This part guides a microscope's left eyepiece, a slip fit with a 23.2 mm sleeve, and carries the ring that raises and lowers it. Heights are from the top of the slider on which it stands, which has an M27 x 0.75 thread 10 mm deep. The ring has an M31 x 1 thread in its lowest 9.6 mm and a lip 11.6 mm above its lower edge; that edge must travel from 1 to 7 mm. A 1.6 mm stop screw, 1.6 mm above the same edge, reaches in to 14.95 mm from the axis, and it must turn freely yet keep the ring from coming off.

Eyepiece, slider and ring must share one axis, so the bore and both threads are turned on the lathe from aluminium and anodised black. The bore is 23.25 mm, within F8 for a 23.2 sleeve.

The foot has 6.7 mm of M27 thread and a 25.9 mm relief, so the shoulder seats flat on the slider. It is bonded there, since turning the ring would otherwise unscrew it.

Both ends of the ring's travel are set by this shape. The 29.7 mm neck leaves the stop screw 0.1 mm of clearance, and it ends at 9.4 mm, where the M31 thread begins and catches the screw with the ring fully up. The socket's top is at 12.6 mm, where the lip lands with the ring fully down. That leaves a thread only 3.2 mm long, about three turns, of which one is still engaged at the lower stop; the load is only an eyepiece's weight.

The model, in CadQuery:

```python
"""Dioptre socket. The slider's top, from which the brief gives heights, is at z = 48."""

import cadquery as cq

FACE = 38
FACE_T = 4
SLIDER_T = 6
EYEPIECE = 23.25
TUBE_THREAD = 27
EDGE = 0.25

FACE_TOP = FACE + FACE_T
SLIDER_TOP = FACE_TOP + SLIDER_T
DIOPTRE_Z = SLIDER_TOP + 4
DIOPTRE_THREAD = 31
DIOPTRE_DEPTH = 11.6
DIOPTRE_TRAVEL = 3
STOP_D = 1.6
DIOPTRE_STOP_Z = 1.6  # its screw runs over the socket's neck, up to the thread
SOCKET_TOP = DIOPTRE_Z + DIOPTRE_DEPTH - DIOPTRE_TRAVEL
NECK_TOP = DIOPTRE_Z + DIOPTRE_STOP_Z + STOP_D / 2 + DIOPTRE_TRAVEL


def shaft(d, z, end):
    """A length of the shaft, from z up to end."""
    return cq.Workplane("XY", origin=(0, 0, z)).circle(d / 2).extrude(end - z)


foot = shaft(TUBE_THREAD, SLIDER_TOP - 8, SLIDER_TOP - 1.3).faces("<Z").edges().chamfer(EDGE)
relief = shaft(25.9, SLIDER_TOP - 1.3, SLIDER_TOP)
neck = shaft(29.7, SLIDER_TOP, NECK_TOP).faces("<Z").edges().chamfer(EDGE)
collar = shaft(DIOPTRE_THREAD, NECK_TOP, SOCKET_TOP).edges("%CIRCLE").chamfer(EDGE)

result = (
    foot.union(relief)
    .union(neck)
    .union(collar)
    .cut(shaft(EYEPIECE, SLIDER_TOP - 8, SOCKET_TOP))
    .edges("%CIRCLE")
    .edges(cq.selectors.RadiusNthSelector(0))
    .chamfer(EDGE)
)
```
